This part carries a push button's lens, returns it and works the switch. Heights are in mm from the panel's face.

- ABS barrel: bore 18.7 at 22.5 behind, opening 0.6° a side forwards. A collar, radius 9.6 to 11.3, ends the 3.2 stroke at 4.2 in front. Two opposite notches through the wall, 5 wide, have floors 27.7 behind. The nut outside needs everything within radius 10.7.
- Spring: 13.6 outside, 14 long at rest, on a seat 21 behind (rim 20.5), with gaps at the notches.
- Switch pin: top 30.6 behind, 9.1 off-axis towards a notch, 2.6 travel.
- Lamp holder: on the axis, put in from behind after the plunger. Towards the notches it reaches radius 7.2 up to 22.9 behind, then 5.8 up to 12.5 behind.
- Lens: rests 12 in front; bore 49, with a 0.24 bead 7.7 in front, flank 55° from the axis. It must come off with a tool.
- Diffuser: 46 × 1, under the lens, lit by a 10 mm lamp on the axis.

Slaps reach 200 N. Make 200,000 a year, for a million presses.

Acetal slides well on ABS and bends without cracking, so one moulding can be slide, snap and spring.

The hollow hub lets the light through. Two shells extend it to 17 mm behind the panel, which gives 21 mm of guided length and about 1° of tilt. They stop 0.3 mm short of the spring seat's rim at full stroke.

Each leg, 20.7 mm to its hook, is 2 mm thick at its root. Bending it 0.8 mm to pass the bore strains it by 1.5 × 2 × 0.8 / 20.7², about 0.6 %. The tips end 29.7 mm behind, so the one over the pin pushes it 2.3 mm and leaves 0.3 mm.

The dish is 2.3 mm thick. Four barbs on its rim reach 0.44 mm past the lens's bead. A 1.2 mm slot behind each leaves a 1 mm strip to spring, so the lens stays round. With the plunger out of the housing, two 3 mm holes let a tool push the lens off.

The model, in FreeCAD:

```python
"""Plunger."""

import FreeCAD as App
import Part
from FreeCAD import Vector
from math import radians, sin, tan

DRAFT = 0.6
SLOPE = tan(radians(DRAFT))
STROKE = 3.2
PLAY = 0.2
STOP_R = 11.3
STOP_Z = 4.2
NOTCH_Z = -27.7
LENS_TOP = 15.2
CROWN = 1.2
LENS_WALL, LENS_BORE_R = 2, 24.5
FLANK = 55  # of bead and barbs, from the axis: the lens comes off with a tool, but not with a fingernail
DIFFUSER_R, DIFFUSER_T = 23, 1
RIM_Z = LENS_TOP - CROWN - LENS_WALL
DIFFUSER_Z = RIM_Z - DIFFUSER_T - PLAY
DISH_R, DISH_WALL, DISH_RISE = 24.1, 2.3, 0.2
DISH_Z = STOP_Z + STROKE
HUB_R, HUB_Z, HUB_WALL, HUB_HOLE_R = 9.48, -7, 1.6, 5.6
GUIDE_Z, GUIDE_IN_R, GUIDE_GAP = -17, 7.2, 7.4  # two shells that carry the hub on past the legs' roots
LEG_R, LEG_OUT_R, LEG_W, HOOK_R, HOOK_H = 7.6, 9.15, 4.4, 10.15, 2  # the tips stop short of the switch pin's full travel
VENT_D, VENT_SPAN = 3, 36  # holes to push the lens off by
BARBS, BARB_W, BARB_H, BARB_PRELOAD = 4, 5, 2, 0.2  # they snap over the lens's bead, and are drawn free, pressing into its skirt
RELIEF_R, RELIEF_W, RELIEF_ARC = 22.5, 1.2, 50  # a slot behind each barb makes the rim its spring, so that the skirt stays round
BARB_R, BARB_AT = LENS_BORE_R + BARB_PRELOAD, 180 / BARBS
EDGE_Z, TIP_Z = DISH_Z + DISH_RISE, NOTCH_Z - HOOK_H
BARB_Z = EDGE_Z + (BARB_R - DISH_R) / tan(radians(FLANK))


def outline(points):
    """The closed wire through the points, given as (radius, z) or, to round a corner, (radius, z, fillet)."""
    corners = [Vector(r, 0, z) for r, z, *_ in points]
    edges = []
    last = corners[0]
    for before, corner, after, point in zip(corners, corners[1:], corners[2:] + corners[:1], points[1:]):
        if len(point) == 2:
            edges.append(Part.makeLine(last, corner))
            last = corner
            continue
        fillet = point[2]
        back, on = (before - corner).normalize(), (after - corner).normalize()
        half = back.getAngle(on) / 2
        start = corner + back * (fillet / tan(half))
        middle = corner + (back + on).normalize() * (fillet / sin(half) - fillet)
        end = corner + on * (fillet / tan(half))
        edges += [Part.makeLine(last, start), Part.Arc(start, middle, end).toShape()]
        last = end
    edges.append(Part.makeLine(last, corners[0]))
    return Part.Wire(edges)


def ring(points, angle=360, axis_r=0):
    """The outline, given as (radius, z), turned about an upright axis, by default the plunger's."""
    return Part.Face(outline(points)).revolve(Vector(axis_r, 0, 0), Vector(0, 0, 1), angle)


def turned(shape, angle):
    return shape.rotated(Vector(0, 0, 0), Vector(0, 0, 1), angle)


def slab(points, reach):
    """The outline, given as (y, z), extruded along x by reach each way."""
    corners = [Vector(-reach, y, z) for y, z in points]
    return Part.Face(Part.makePolygon(corners + corners[:1])).extrude(Vector(2 * reach, 0, 0))


def leg_band():
    """The tapered slab, across the plunger, in which both legs lie."""
    top = DISH_Z + DISH_WALL
    half = LEG_W / 2 + (top - TIP_Z) * SLOPE
    return slab([(-LEG_W / 2, TIP_Z), (LEG_W / 2, TIP_Z), (half, top), (-half, top)], 2 * DISH_R)


def relief():
    """The slot behind a barb on +x, narrowest at BARB_Z, with round ends."""
    height = RIM_Z - BARB_Z
    low, waist, wide = BARB_Z - height, RELIEF_W / 2, RELIEF_W / 2 + height * SLOPE
    inner = [(RELIEF_R - wide, RIM_Z), (RELIEF_R - waist, BARB_Z), (RELIEF_R - wide, low)]
    outer = [(RELIEF_R + wide, low), (RELIEF_R + waist, BARB_Z), (RELIEF_R + wide, RIM_Z)]
    axis_low, axis_top = (RELIEF_R, low), (RELIEF_R, RIM_Z)
    first_end = ring(inner + [axis_low, axis_top], 180, RELIEF_R)
    last_end = turned(ring([axis_low] + outer + [axis_top], 180, RELIEF_R), RELIEF_ARC)
    slot = ring(inner + outer, RELIEF_ARC).fuse(first_end).fuse(last_end)
    return turned(slot, -RELIEF_ARC / 2)


outside = lambda z: HUB_R - (DISH_Z - z) * SLOPE
floor_z, top_z, inside_r = HUB_Z + HUB_WALL, DISH_Z + DISH_WALL, HUB_R - HUB_WALL
floor_r = inside_r - (top_z - floor_z) * SLOPE

# Legs, each with a hook and its lead-in
legs = ring([
    (LEG_R, TIP_Z), (HOOK_R - 0.8, TIP_Z), (HOOK_R, NOTCH_Z - 0.5), (HOOK_R, NOTCH_Z), (LEG_OUT_R, NOTCH_Z),
    (outside(HUB_Z), HUB_Z), (LEG_R - (HUB_Z - TIP_Z) * SLOPE, HUB_Z),
])
legs = turned(legs, 90).common(leg_band())  # the seam stays clear of the legs

# Guide shells, which keep a press at the rim from tilting it and centre the spring
gap_top = GUIDE_GAP / 2 - (HUB_Z - GUIDE_Z) / tan(radians(89))
gap = slab([(-GUIDE_GAP / 2, GUIDE_Z), (GUIDE_GAP / 2, GUIDE_Z), (gap_top, HUB_Z), (-gap_top, HUB_Z)], HUB_R)
guide_bore = Part.makeCone(GUIDE_IN_R + 0.4, GUIDE_IN_R, HUB_Z - GUIDE_Z, Vector(0, 0, GUIDE_Z))

# Dish and hub, which runs on down into the guide shells
dish = ring([
    (HUB_HOLE_R, GUIDE_Z), (outside(GUIDE_Z), GUIDE_Z), (HUB_R, DISH_Z, 0.5), (STOP_R, DISH_Z), (DISH_R - 0.05, EDGE_Z), (DISH_R, BARB_Z),
    (DISH_R - 0.1, RIM_Z), (DIFFUSER_R + PLAY + 0.05, RIM_Z), (DIFFUSER_R + PLAY, DIFFUSER_Z), (DIFFUSER_R - 0.8, DIFFUSER_Z),
    (DIFFUSER_R - 0.9, top_z + DISH_RISE, 0.6), (inside_r, top_z, 2), (floor_r, floor_z, 0.6), (HUB_HOLE_R, floor_z),
])
dish = turned(dish, BARB_AT).cut(guide_bore).cut(gap)  # the seam runs behind a barb

# Barbs that hold the lens, and the slots that let them spring
barb_ring = ring([
    (DISH_R - 0.5, EDGE_Z), (DISH_R, EDGE_Z), (BARB_R, BARB_Z), (BARB_R - 0.02, BARB_Z + 0.3),
    (DISH_R - 0.2, BARB_Z + BARB_H), (DISH_R - 0.5, BARB_Z + BARB_H),
])
barb_box = Part.makeBox(BARB_W, BARB_W, 2 * RIM_Z, Vector(DISH_R - BARB_W / 2, -BARB_W / 2, -RIM_Z))

plunger = dish.fuse(legs)
for i in range(BARBS):
    angle = BARB_AT + i * 360 / BARBS
    plunger = plunger.fuse(barb_ring.common(turned(barb_box, angle)))
for i in range(BARBS):
    plunger = plunger.cut(turned(relief(), BARB_AT + i * 360 / BARBS))

for y in (-VENT_SPAN / 2, VENT_SPAN / 2):
    plunger = plunger.cut(Part.makeCylinder(VENT_D / 2, RIM_Z, Vector(0, y, 0)))

result = plunger.removeSplitter()
Part.show(result)
```
